A quadcopter's lithium pack hangs under its hub and needs a soft jacket.

The pack is 144 mm long, with a section 38 mm wide and 17 mm high whose sides are fully rounded. Leads come out of one end. Its top is pulled up against a flat plate by two ties, 3.6 mm wide, that go round jacket and pack 48.5 mm either side of the middle. Screw heads, 6.9 mm across, stand 1.65 mm out of that plate. Four of them lie over the pack's centre line, 13 and 31.8 mm either side of the middle.

The jacket must:
- keep the screw heads and ties from pressing on the cells;
- cushion the pack in landings;
- grip the pack, yet let it slide out endwise for charging when the ties are eased;
- leave the leads free;
- be no more than 32 mm high in all, because a load hangs below it.

Five are made a year, for use in dry weather.

Soft foam, 6 mm thick, meets the first two needs: a screw head that sinks in by 1.65 mm still has about 4 mm of foam between it and the cells. The jacket is 28.2 mm high as rolled and 29 mm round the pack, within the 32 mm allowed.

It is one rectangle, cut flat and rolled warm round a former, so it needs no mould. The former is a little smaller than the pack. The opening is 37.2 x 16.2 mm against 38 x 17 mm, so the jacket lies close. Being soft and slit, it grips only lightly by itself, and firmly once the ties squeeze it.

The edges don't join. They leave a 0.5 mm seam halfway up one rounded side, so the jacket can open slightly to let the pack slide, and close when the ties pull. Round the pack the seam stands about 3 mm open, because the pack measures 2.5 mm more round than the former. Along the top it would run right under four screw heads, which would bear only on its edges, with the bare pack under their middles. On the side only the ties cross it. They span it from edge to edge, and dip less than 0.1 mm towards the cells.

At 140 mm it is 4 mm shorter than the pack. Both ends show, and the leads come out freely.

The model, in CadQuery:

```python
"""Battery foam."""

import cadquery as cq

BATTERY_W = 38
BATTERY_H = 17
FOAM_T = 6
FOAM_L = 140
FOAM_GAP, FOAM_GRIP = 0.5, 0.4  # its seam, and how much closer than the pack it is rolled
FOAM_W, FOAM_H = BATTERY_W - 2 * FOAM_GRIP, BATTERY_H - 2 * FOAM_GRIP

foam = (
    cq.Workplane("YZ")
    .workplane(offset=-FOAM_L / 2)
    .slot2D(FOAM_W + 2 * FOAM_T, FOAM_H + 2 * FOAM_T)
    .slot2D(FOAM_W, FOAM_H)
    .extrude(FOAM_L)
)
seam = cq.Workplane("XY").box(FOAM_L, FOAM_W + FOAM_T, FOAM_GAP, centered=(True, False, True))
foam = foam.cut(seam)  # the seam lies halfway up one side, clear of the screw heads

result = foam
```
